Six small feet hang the plastic skirt of an indoor robot under its steel floor plate, so that it can be taken off downward. Each joins the inner face of the 3 mm ABS skirt to the plate's underside, where an M5 thread goes through the 6 mm plate, 17 mm in from that face. The skirt is nearly flat at these places, with a crown of R3500 or R900.

The skirt with its fittings weighs about 2 kg; allow 100 N on one foot for a snagged shoe. A hex key comes from below, with the ground 100 mm under the plate. We use 300 a year.

Nothing should show on the outside, so the foot is bonded to the skirt and screwed to the floor. ABS bonds well to the ABS skirt. The shape is flat, so I mill its outline from 10 mm plate and drill it. A laser won't do: it melts and chars ABS this thick, the bonded face included, and the fumes contain hydrogen cyanide.

The bonded face is 30 × 10 mm, and 100 N on it makes 0.33 N/mm² in shear. It can stay straight: over 30 mm even the R900 crown bows by only 0.13 mm, which the glue fills. A 5.5 mm hole lies 17 mm from the skirt, and the block goes on to 26 mm, which leaves 6 mm of plastic behind the hole. With 10 mm of block and 6 mm of plate, an M5 × 16 screw uses the whole thread. The two free corners are rounded by 6 mm.

CAD program (CadQuery, mm):

```python
"""Skirt block."""

import cadquery as cq

CLEAR = {3: 3.4, 4: 4.5, 5: 5.5, 6: 6.6, 8: 9}  # clearance holes, ISO 273
BLOCK = (30, 26, 10)
BLOCK_HOLE = 17

block = (
    cq.Workplane("XY")
    .box(*BLOCK, centered=(True, False, False))
    .edges("|Z and >Y")
    .fillet(6)
)
block = block.cut(
    cq.Workplane("XY")
    .center(0, BLOCK_HOLE)
    .circle(CLEAR[5] / 2)
    .extrude(BLOCK[2])
)

result = block
```
